Background: a drone's left front arm folds 117 degrees by hand, and a spring-loaded cam holds it at both ends. This piece is the body's half of that hinge.

Datum: hinge axis at the body's face, x outward along the open arm, z toward the arm, mm.
- Arm: bore 6.2 on this piece's hub; outside 9.3; it starts at z 0.1 and folds toward -y. On the side away from the arm it has a notch for a stop, 167 degrees wide, centred on -x with the arm open, and up to z 2.05.
- Sliding cam: 5.9 across, two crests 180 degrees apart on the x axis with the arm open, at z 2 at either end of travel; its flanks rise 2 in 90 degrees.
- Pin: 3 across, shoulder at z -0.6, then M2 x 2.5.
- Plastic body behind: an M2 x 2.5 screw comes down the axis, head seated at z -5.8; a 1.4 screw stands at about (2.2, 6.7), 10 degrees off the axis.
- Load: 1.1 N m tipping the arm upward.
- 150,000 a year.

Cam, journal, stop and thread must keep their places to one another under 1.1 N m, so I put them all in one aluminium die casting. Afterwards the pin's seat and the M2 thread are cut, and the ear's hole is drilled, because it stands 10 degrees off the die's pull.

The hub is 6.1 mm across and carries the fixed cam on its end. Its helical flanks match the sliding cam's, and the crests are turned so that they meet at half of the 117 degrees. The spring then pushes the arm toward either end. Beside the hub stands a stop 50 degrees wide at its foot and 1.9 mm high. Sides parallel to the die's pull would drag in it, so its two flanks and its outer face lean in 1 degree, which takes 0.03 mm off each at the tip. The arm's notch meets the flanks at the foot, so the arm still folds 117 degrees.

Behind is a 1.2 mm plate with a conical boss, which stands 4.3 mm out of it, to z -5.5, and centres the piece in the body. One M2 thread runs through the boss. The pin enters it from the arm's side and the fixing screw from the other, and their ends stay 0.2 mm apart. A small ear, square to the second screw, keeps the plate from turning.

The model, in CadQuery:

```python
"""Left front hinge base."""

import math
import cadquery as cq

FRONT_CANT = 10
FRONT_FOLD = 117
PIN_D = 3
BARREL_D = 9.3
JOURNAL_D = 6.1
CAM_D = 5.9
CAM_RISE = 2
CAM_CREST = 0.04
CAM_REST = 2
STOP_ANGLE, STOP_H, STOP_DRAFT = 50, 1.9, 1
PIN_SHOULDER = -0.6
FRONT_BOSS = 5.5
RELIEF = 0.45  # a counterbore under the pin's shoulder takes its thread's run-out
FRONT_PLATE, FRONT_EAR = [(-3.6, -3.4), (3.5, -3.4), (4.3, 8.9), (0.4, 8.7), (-4.1, 3.6)], (2.2, 6.7)
PLATE_T = 1.2
SMALL = (1.1, 1.6, 3.1)


def sin(degrees):
    return math.sin(math.radians(degrees))


def cos(degrees):
    return math.cos(math.radians(degrees))


def tan(degrees):
    return math.tan(math.radians(degrees))


def post(z0, z1, d, draft):
    """A round boss or core that grows from z0 to z1, where it is d across."""
    height = abs(z1 - z0)
    return cq.Solid.makeCone(
        d / 2 + height * tan(draft), d / 2, height, cq.Vector(0, 0, z0), cq.Vector(0, 0, z1 - z0)
    )


def hole(z0, z1, d):
    return cq.Workplane("XY", origin=(0, 0, z0)).circle(d / 2).extrude(z1 - z0)


def softened(points, reach):
    """A closed outline through these corners, each blended over about its reach."""
    points = [cq.Vector(*p) for p in points]

    def toward(k, step):
        way = points[(k + step) % len(points)] - points[k]
        return points[k] + way * (0.48 * reach[k] / math.hypot(reach[k], 0.48 * way.Length))

    edges = []
    for k, corner in enumerate(points):
        edges.append(cq.Edge.makeBezier([toward(k, -1), corner, toward(k, 1)]))
        edges.append(cq.Edge.makeLine(toward(k, 1), toward((k + 1) % len(points), -1)))
    return cq.Wire.assembleEdges(edges)


def grown(points, by):
    """A convex outline's corners, counterclockwise, with every side moved outward."""
    out = []
    for before, corner, after in zip(points[-1:] + points, points, points[1:] + points[:1]):
        n1, n2 = (
            cq.Vector(b[1] - a[1], a[0] - b[0], 0).normalized()
            for a, b in ((before, corner), (corner, after))
        )
        move = (n1 + n2) * (by / (1 + n1.dot(n2)))
        out.append((corner[0] + move.x, corner[1] + move.y))
    return out


def stop(start):
    """It has its full angle at its foot, z 0; from there its flanks and its outer face lean in, so that the die lets go."""
    outside = post(-0.3, STOP_H, BARREL_D - 0.2 - 2 * STOP_H * tan(STOP_DRAFT), STOP_DRAFT)
    ring = cq.Workplane(obj=outside).cut(hole(-1, STOP_H + 1, CAM_D + 0.12))
    half, wedge = STOP_ANGLE / 2, []
    for z in (-1, STOP_H + 1):
        x = z * tan(STOP_DRAFT) / sin(half)
        corners = [(x, 0, z), (x + BARREL_D, -BARREL_D * tan(half), z), (x + BARREL_D, BARREL_D * tan(half), z)]
        wedge.append(cq.Wire.makePolygon([cq.Vector(*p) for p in corners], close=True))
    sector = cq.Workplane(obj=cq.Solid.makeLoft(wedge, True))
    return ring.intersect(sector.rotate((0, 0, 0), (0, 0, 1), start + half))


def front_plate():
    """The plate and its boss, in the hinge's coordinates."""
    rings = [
        softened([(x, y, z) for x, y in grown(FRONT_PLATE, -g)], [3, 3, 2.5, 2.5, 2])
        for g, z in ((0, 0), (0.15, -PLATE_T))
    ]
    return cq.Workplane(obj=cq.Solid.makeLoft(rings, True)).union(post(-1, -FRONT_BOSS, 3.4, 11))


def ramps(valley, rise):
    """What is cut from a hub to leave a cam: four helical flanks, with the crests on the x axis."""
    def section(angle):
        z, clear = valley + rise * abs(1 - angle % 180 / 90), valley + 1.5 * rise
        corners = [(1, z), (JOURNAL_D, z), (JOURNAL_D, clear), (1, clear)]
        return cq.Wire.makePolygon([cq.Vector(r * cos(angle), r * sin(angle), h) for r, h in corners], close=True)

    return [
        cq.Workplane(obj=cq.Solid.makeLoft([section(start + 15 * k) for k in range(7)]))
        for start in range(0, 360, 90)
    ]


# Where the notch in a left barrel begins; it lies opposite the arm.
stop_start = 180 - (FRONT_FOLD + STOP_ANGLE) / 2
# The cams repeat at 180 degrees, so they are as far from nesting when open as when folded.
valley = CAM_REST - CAM_RISE * (180 - FRONT_FOLD) / 180
crest = valley + CAM_RISE - CAM_CREST

# The hub with the fixed cam
base = cq.Workplane(obj=post(0, crest, JOURNAL_D - 2 * crest * tan(0.5), 0.5))
for flank in ramps(valley, CAM_RISE):
    base = base.cut(flank.rotate((0, 0, 0), (0, 0, 1), -FRONT_FOLD / 2))

# Where the upright screw's head bears; the screw is canted from the hinge's axis
ear = cq.Location(
    cq.Plane(
        origin=(*FRONT_EAR, 0.4),
        xDir=(-cos(FRONT_CANT), 0, sin(FRONT_CANT)),
        normal=(-sin(FRONT_CANT), 0, -cos(FRONT_CANT)),
    )
)

# The stop, the plate and the ear
base = base.union(stop(stop_start)).union(front_plate()).union(post(0.9, 0, 3, 12).moved(ear))

# The pin's seat and thread, and the screw's hole
result = (
    base.cut(hole(PIN_SHOULDER, 5, PIN_D + 0.04))
    .cut(hole(PIN_SHOULDER - RELIEF, 1, 2.1))
    .cut(hole(1, -7, 2))
    .cut(hole(-1, 3, SMALL[1]).val().moved(ear))
)
```
